This branch carries gas out of a vacuum valve's round chamber to its side flange. Take the crossing of the chamber's axis and the branch's axis as the datum; they meet at 90°.

The chamber is 42.4 mm outside and 39.2 mm inside, with a round opening of 30.5 mm centred on the branch. At the far end, the flange has a 25.6 mm socket whose floor is 47.5 mm from the datum and whose mouth is 38.8 mm from it.

Keep at least 20 mm clear bore. The valve may hang from this branch alone: 8 N, acting on the chamber's axis about 25 mm from the datum. Atmosphere presses from outside. Inside is high vacuum, baked at 150 °C, so the joint to the chamber needs full penetration and no crevice. Quantity: 1,500 a year.

A plain tube cut to meet the chamber would put the weld in the sharp corner between them. I give the tube a collar instead, so that the weld joins two wall edges lying in line.

The part is 304 stainless, turned from heavy tube. A ball mill then forms the 4 mm blend and the saddle. This needs no collar-pulling tool for 1,500 parts.

The collar is 30.4 mm across, 0.1 mm under the opening. Its inside follows the chamber's 39.2 mm bore, and its edge is close to the chamber's 1.6 mm wall, so both sides melt alike.

The tube is 25.4 mm outside to enter the socket, and ends 47.5 mm from the datum. Its 22.1 mm bore beats the 20 mm asked. At the socket's mouth the hanging weight has a lever of at most √(39² + 25²) = 46 mm and gives 8 × 46 / 687 = 0.5 MPa, so the 1.65 mm wall is ample.

The part in build123d (millimetres):

```python
"""Side port."""

from build123d import *

KF_WEB = 4
TUBE_D, TUBE_BORE = 25.4, 22.1
REACH = 51.5  # from the crossing of the axes to each port face
SHELL_D = 42.4
SHELL_BORE = 39.2
COLLAR_D, COLLAR_BLEND = 30.4, 4
SIDE_PORT_END = REACH - KF_WEB
UP = (Align.CENTER, Align.CENTER, Align.MIN)

# The collar is milled on the tube and butt welded into the shell, not pulled from its wall
with BuildPart() as p:
    Cylinder(SHELL_D / 2, SHELL_D, rotation=(0, 90, 0))
    Cylinder(TUBE_D / 2, SIDE_PORT_END, align=UP)
    fillet(p.edges().filter_by(GeomType.BSPLINE), COLLAR_BLEND)
    Cylinder(COLLAR_D / 2, SIDE_PORT_END, align=UP, mode=Mode.INTERSECT)
    Cylinder(SHELL_BORE / 2, SHELL_D, rotation=(0, 90, 0), mode=Mode.SUBTRACT)
    Cylinder(TUBE_BORE / 2, SIDE_PORT_END, align=UP, mode=Mode.SUBTRACT)

result = p.part
```
